Background: a tilting chuck swings between two upright cheeks on a turning table. The line through their pivots must be square to the table's axis within hundredths of a millimetre, which machining alone won't guarantee.

Requirements for the packing under each cheek:
- It lies between the flat table and the cheek's foot, which is 110 mm long and 15 mm wide.
- Along the foot, from the end nearest the pivot, two M6 screws pass at 25 and 87 mm and two 6 mm dowels at 40 and 102 mm, all on its centre line. The dowels locate the cheek in the table.
- The cheeks stand 219 mm apart, centre to centre. The fitter must be able to lower one by a few tenths.
- Load up to 910 N downward, plus the screws' clamping force.
- Constant coolant. Two to a machine, 360 a year.

The packing must start flat and parallel, give up a few tenths by grinding, and not rust between two clamped faces. A strip of cold-rolled 304, 2 mm thick, does that: after 0.3 mm has been ground off, 1.7 mm is still left. Taking 0.1 mm off one side turns the pivot line by 0.1/219, or 0.026 degrees.

The outline follows the cheek's foot, 110 x 15 mm, so the whole foot is supported. About 1500 mm² remains round the holes; 910 N on it is about 0.6 MPa.

All four holes are 6.6 mm, those for the dowels too. The dowels then locate cheek and table only, and the strip can't disturb them. One drawback is that 304 holds poorly on a magnetic table, so the fitter has to clamp or tape it for grinding.

The model, in build123d:

```python
"""Cheek shim. One of the pair is ground thinner at assembly, until the pivots' axis runs square to the table's.

x = 0 is level with the table's axis; the end nearest the pivot lies at x = -70. z = 0 is the face on the table.
"""

from build123d import *

def grid(us, vs):
    """Every pair of the two rows of coordinates."""
    return [(u, v) for u in us for v in vs]


def both(u):
    return (-u, u)


CLEAR = {3: 3.4, 4: 4.5, 5: 5.5, 6: 6.6, 8: 9, 10: 11, 16: 17.5}
CHEEK_X = (-70, 40)
CHEEK_T = 15
SHIM_T = 2  # fitting strips under the cheeks
CHEEK_SCREW_X = (-45, 17)
CHEEK_DOWEL_X = (-30, 32)
CUT = Mode.SUBTRACT
WAY = {"X": Vector(1, 0, 0), "Y": Vector(0, 1, 0), "Z": Vector(0, 0, 1)}
ORIGIN = [(0, 0)]


def point(axis, level, place):
    u, v = place
    return Vector({"X": (level, u, v), "Y": (u, level, v), "Z": (u, v, level)}[axis])


def across(axis, level):
    """The sketch plane across an axis."""
    return {"X": Plane.YZ.offset(level), "Y": Plane.XZ.offset(-level), "Z": Plane.XY.offset(level)}[axis]


def prism(sketch, axis, span, mode=Mode.ADD):
    """Extrudes a sketch between two levels of an axis."""
    extrude(across(axis, min(span)) * sketch, amount=max(span) - min(span), dir=WAY[axis], mode=mode)


def outline(corners, radius=0):
    with BuildSketch(mode=Mode.PRIVATE) as sketch:
        with BuildLine():
            Polyline(*corners, close=True)
        make_face()
        if radius:
            fillet(sketch.vertices(), radius)
    return sketch.sketch


def oblong(us, vs, radius=0):
    return outline([(us[0], vs[0]), (us[1], vs[0]), (us[1], vs[1]), (us[0], vs[1])], radius)


def boss(d, axis, span, places=ORIGIN, mode=Mode.ADD):
    with Locations(*[Plane(point(axis, sum(span) / 2, p), z_dir=WAY[axis]).location for p in places]):
        Cylinder(d / 2, abs(span[1] - span[0]), mode=mode)


def drill(d, axis, span, places=ORIGIN):
    boss(d, axis, span, places, CUT)


with BuildPart() as shim:
    prism(oblong(CHEEK_X, both(CHEEK_T / 2), 1), "Z", (0, SHIM_T))
    drill(CLEAR[6], "Z", (0, SHIM_T), grid(CHEEK_SCREW_X + CHEEK_DOWEL_X, [0]))

result = shim.part
```
